In a gripper's three-stage planetary reducer, this part joins one stage to the next: it is driven by three planets and turns the following sun. Two are used in each gripper, so 3,000 a year. Heights are from its lower face, in mm.

- Planets: 4 wide, their upper faces at -0.1, evenly spaced on a 4.8 radius. They turn on hardened pins 2.02 across and 6 long, which reach up to 2.2.
- Next sun: a knurled stub 3.025 across and 2.5 long enters from above on the axis; its shoulder seats on the upper face.
- The next planets run at 2.6 and above.
- The ring gear's teeth leave 14.1 across.
- Nothing else guides the part; it centres on its planets.
- Torque up to 0.47 N m, in grease.

The planets above and below leave 2.7 mm, so the carrier is a plain disc 2.5 mm thick with 0.1 mm of float on each side. At 13.5 mm across it clears the ring gear's teeth by 0.3 mm and keeps 0.95 mm of metal outside the pin holes.

Each pin carries 470 / 4.8 / 3 = 33 N, overhung from its 2.2 mm grip. That levers on the hole with about 75 MPa at the edge, which would soon loosen a pin in a soft metal, so the disc is 42CrMo4. It is turned from bar. The three pin holes are reamed to 2.0 mm and the centre hole to 3.0 mm, giving 0.02 and 0.025 mm of press, so no screw or clip takes up height. Both rims are chamfered 0.2 mm.

The part in OpenSCAD (millimetres):

```openscad
// Carrier. Three planet pins below, the next stage's sun above.

$fn = 96;

PIN_D = 2;
PLANET = [0.3, 16, 0.25, 5.5];
RING = [0.3, 48, 0.25, 14.1];
ORBIT_R = RING[0] * (RING[1] - PLANET[1]) / 2;
CARRIER_T = 2.5;
CARRIER_D = 13.5;
FLOAT = 0.1;
STUB_D = 3;
eps = 0.01;

module hole(d, depth) {
    translate([0, 0, -eps])
        cylinder(d = d, h = depth + 2 * eps);
}

module carrier_disc(thickness) {
    r = CARRIER_D / 2;
    c = FLOAT * 2;
    difference() {
        rotate_extrude()
            polygon([
                [0, 0], [r - c, 0], [r, c],
                [r, thickness - c], [r - c, thickness], [0, thickness]
            ]);
        for (a = [0, 120, 240])
            rotate([0, 0, a])
                translate([ORBIT_R, 0, 0])
                    hole(PIN_D, thickness);
    }
}

module carrier() {
    difference() {
        carrier_disc(CARRIER_T);
        hole(STUB_D, CARRIER_T);
    }
}

carrier();
```
